Two of these swinging jaws, alike if possible, close on a part in a small air gripper; 6,000 are needed a year. Each turns on a fixed 2.02 mm pin across a greased slot 6.1 wide, whose top is 2.8 above the pin, and carries a user's finger on two M2.5 screws, 5.7 apart. It is driven by a hardened 2.02 mm cross pin that travels on a line 5 mm to the side, from 1.92 below the pivot (jaw 7 degrees inward) up to level with it (13 outward); that pin sits in the piston rod's round head, 5.8 across, and is reached only inside a slot 3.1 wide that goes 3.4 below the pin, centred on the jaws' middle plane and shared by both jaws. The jaw must take 77 N from the cross pin when it alone is blocked, up to 150 N when the piston meets its stops with the jaw bare, and a 100 N knock at its tip.

Both jaws must reach the same pin inside 3.1 mm, so each has an inner arm only 1.4 thick, set 0.05 off the middle plane. Turn one jaw half round and the arms pass with 0.1 between them, and one piece serves both sides.

The fork is 2.06 wide and points 28 degrees down when the jaw stands upright. That matches the 20 degree swing to the pin's travel and lengthens the lever from 5.0 mm open to 6.3 closed.

Its prongs are 1.8 deep: 77 x 1.5 / (1.4 x 1.8² / 6) = 150 MPa. The 150 N at the stops brings up to 300 MPa, stroke after stroke. The knock brings some 650 MPa, so the jaw is 16MnCr5, case-hardened at the fork, and the knock still needs a test.

It is milled from flat bar. The finger is 4 x 6 mm and reaches 17.2 above the pivot, with both threads clear of the housing. The sides are ground to run in the slot, and the bore is 2.05 to turn on its pin.

The model, in CadQuery:

```python
"""Jaw."""

import math
import cadquery as cq

M2_5 = (2.5, 0.45, 2.05)
LEAD = 0.3  # lead-in chamfers and broken edges
SMALL_LEAD = 0.2  # the same at the 2 mm pins
PIVOT_X = 5
PIN_D = 2.02
JAW_T, JAW_W, JAW_L = 4, 6, 17.2
JAW_EDGE = 0.2
JAW_LEAN, JAW_SWING = 7, 20  # inward when closed, and its whole travel
FINGER_HOLES = (JAW_L - 3, JAW_L - 3 - 5.7)
JAW_BORE = 2.05  # reamed, to run on the pivot pin
ARM_L, ARM_TOP, ARM_T, ARM_ROOT = 6.4, 2.2, 1.4, 1.1  # inner arm
ARM_BLEND = 0.5  # where its sides meet finger and hub
ARM_GAP = 0.1  # between the two arms, and from each to the rod
FORK_W, FORK_ROOT, PRONG = PIN_D + 0.04, 4.7, 1.8
FORK_SLOPE = 28  # the fork points down, which lengthens the lever to 5.6 with the jaws parallel
CLOSED_SLOPE = FORK_SLOPE + JAW_LEAN
FORK_OFFSET = PIVOT_X * math.sin(math.radians(CLOSED_SLOPE - JAW_SWING))  # open, the drive pin lies level with the pivots


def finger_outline():
    """Finger and hub, the part of the jaw that has its full width."""
    side = JAW_T / 2
    return (
        cq.Workplane("XZ")
        .moveTo(-side, 0)
        .threePointArc((0, -side), (side, 0))
        .lineTo(side, JAW_L - LEAD)
        .lineTo(side - LEAD, JAW_L)
        .lineTo(-side + LEAD, JAW_L)
        .lineTo(-side, JAW_L - LEAD)
        .close()
    )


def on_fork(along, across=0):
    """The (x, z) of a point of the jaw: along the fork from the pivot, and above the fork's middle."""
    slope, up = math.radians(FORK_SLOPE), FORK_OFFSET + across
    return (
        along * math.cos(slope) + up * math.sin(slope),
        up * math.cos(slope) - along * math.sin(slope),
    )


def edge_at(corner):
    """Selects the edge across the jaw at an (x, z) corner of its outline."""
    return cq.selectors.NearestToPointSelector((corner[0], 0, corner[1]))


def arm_outline():
    """The thin inner arm, before its fork is cut; it runs off the hub and blends into the finger."""
    hub, blend = JAW_T / 2, ARM_TOP + 2 * ARM_ROOT
    toe, nose = on_fork(ARM_L, -FORK_W / 2 - PRONG), on_fork(ARM_L, FORK_W / 2 + PRONG)
    tangent = math.atan2(toe[1], toe[0]) - math.acos(hub / math.hypot(*toe))
    heel = (hub * math.cos(tangent), hub * math.sin(tangent))
    knee = (nose[0] - (ARM_TOP - nose[1]) / math.tan(math.radians(FORK_SLOPE)), ARM_TOP)
    arm = (
        cq.Workplane("XZ")
        .polyline([heel, toe, nose, knee, (hub, ARM_TOP), (hub, blend), (heel[0], blend)])
        .close()
        .extrude(JAW_W, both=True)
    )
    for corner, radius in (((hub, ARM_TOP), ARM_ROOT), (knee, ARM_ROOT), (nose, LEAD), (toe, LEAD)):
        arm = arm.edges("|Y").edges(edge_at(corner)).fillet(radius)
    return arm


# the arm's web lies to one side of the middle, so that two like jaws pass each other in the rod's head
web = cq.Workplane("XZ", origin=(0, ARM_GAP / 2, 0)).circle(JAW_L + JAW_T).extrude(-ARM_T)

# finger and hub, blended into it
jaw = (
    web.union(finger_outline().extrude(JAW_W / 2, both=True))
    .edges(cq.selectors.BoxSelector((-JAW_T, 0, -JAW_T), (JAW_T, ARM_GAP + ARM_T, JAW_L + 1), boundingbox=True))
    .fillet(ARM_BLEND)
)

# the outline, with the fork
fork = (
    cq.Workplane("XZ")
    .center(*on_fork(ARM_L))
    .slot2D(2 * (ARM_L - FORK_ROOT) + FORK_W, FORK_W, -FORK_SLOPE)
    .extrude(2 * JAW_W, both=True)
)
outline = finger_outline().extrude(JAW_W, both=True).union(arm_outline()).cut(fork)
for lip in (-FORK_W / 2, FORK_W / 2):
    outline = outline.edges("|Y").edges(edge_at(on_fork(ARM_L, lip))).chamfer(SMALL_LEAD)

jaw = jaw.intersect(outline).faces("<Y or >Y").edges().chamfer(JAW_EDGE)
for side in ("<Y", ">Y"):
    jaw = (
        jaw.faces(side)
        .workplane(origin=(0, 0, 0))
        .cskHole(JAW_BORE, JAW_BORE + 2 * SMALL_LEAD, 90, JAW_W / 2)
    )

# M2.5 for the user's fingers
jaw = jaw.cut(
    cq.Workplane("YZ")
    .pushPoints([(0, z) for z in FINGER_HOLES])
    .circle(M2_5[0] / 2)
    .extrude(JAW_T, both=True)
)

result = jaw
```
